Please design the shaft of a fan rotor that runs at 13,000 rpm for five years. Measure z from the fan's outlet face.

Two ball bearings with 3 mm bores carry it, the rear one from z = 2.5 to 6.5 and the front one from z = 25 to 29. The inner rings are slid on at assembly. Above z = 29 a plastic hub is moulded round the shaft; the hub's outer face is at z = 36 and must stay closed. Bearing preload and air thrust together pull the rotor toward +z with up to 5 N, and the shaft has to be held against the rear bearing's lower face. That fixing is made last, from the outlet side, and must come apart for rework. Round the shaft's lower end the frame is open 20 mm across, from the rear bearing's lower face down; a label covers the opening up to z = 0.2. 200,000 are needed a year.

The bearings set the diameter at 3 mm. I make the shaft 2.99 mm so that the inner rings slide on, and use 420 stainless: turned, hardened, then ground where the bearings sit.

It runs from z = 0.9 to 34.4. The lower end clears the label by 0.7 mm. The upper end gives the hub 5.4 mm to grip and leaves 1.6 mm of plastic over it. On a smooth end only the plastic's shrinkage, which eases with heat and years, would hold the hub against the 5 N. So the end has a diamond knurl of 0.5 mm pitch from z = 30.5 to 33.5, with 80 sunken diamonds 0.15 mm deep. Across the pull they give the plastic 3.6 mm² to bear on, which sees 5 / 3.6 = 1.4 MPa. The knurl is rolled before hardening and at most 2.99 mm over its crests, so that it stays clear of the grinding.

For the axial hold I choose a push-on retaining ring to DIN 6799, because it goes on from the side and comes off again. Its groove is 2.3 mm in diameter and 0.7 mm wide for a 0.6 mm ring, placed so that the ring lies against the rear bearing at z = 2.5. At 5 N the groove section sees 5 / 4.15 = 1.2 MPa. Below the groove 1 mm of shaft remains to back the ring, 0.7 mm of it at full diameter. Both ends have 0.3 mm chamfers; the lower one starts the bearings.

The model, in CadQuery:

```python
"""Shaft."""

import cadquery as cq

SHAFT_D, SHAFT_Z, SHAFT_TOP, SHAFT_CHAMFER, GROOVE_D, GROOVE_W = 3, 0.9, 34.4, 0.3, 2.3, 0.7
CLIP_T = 0.6
KNURL_Z, KNURL_PITCH, KNURL_ROWS, KNURL_COUNT, KNURL_DEPTH = 30.5, 0.5, 5, 16, 0.15
KNURL_FLOOR, KNURL_MOUTH, KNURL_OVER = (0.09, 0.15), (0.27, 0.45), 0.05  # half a diamond's width and height; the mouth lies over the crests
SLIP = 0.01
TUBE_Z = 2.5
JOURNAL_D = SHAFT_D - SLIP

r, g, c, z = JOURNAL_D / 2, GROOVE_D / 2, SHAFT_CHAMFER, TUBE_Z - CLIP_T

result = (
    cq.Workplane("XZ")
    .polyline([(0, SHAFT_Z), (r - c, SHAFT_Z), (r, SHAFT_Z + c), (r, z), (g, z), (g, z + GROOVE_W), (r, z + GROOVE_W),
               (r, SHAFT_TOP - c), (r - c, SHAFT_TOP), (0, SHAFT_TOP)])
    .close()
    .revolve(360, (0, 0), (0, 1))
)

# Diamond knurl that holds the hub: rolled before hardening, at most JOURNAL_D over its crests
(a, b), (w, h) = KNURL_FLOOR, KNURL_MOUTH
pit = (
    cq.Workplane("YZ", origin=(r - KNURL_DEPTH, 0, 0))
    .polyline([(-a, 0), (0, -b), (a, 0), (0, b)])
    .close()
    .workplane(offset=KNURL_DEPTH + KNURL_OVER)
    .polyline([(-w, 0), (0, -h), (w, 0), (0, h)])
    .close()
    .loft(ruled=True)
)
pits = []
for row in range(KNURL_ROWS):
    for i in range(KNURL_COUNT):
        angle = (i + row / 2 + 0.25) * 360 / KNURL_COUNT  # each row is staggered by half a diamond
        pits.append(pit.rotate((0, 0, 0), (0, 0, 1), angle).translate((0, 0, KNURL_Z + (row + 1) * KNURL_PITCH)).val())
result = result.cut(cq.Compound.makeCompound(pits))
```
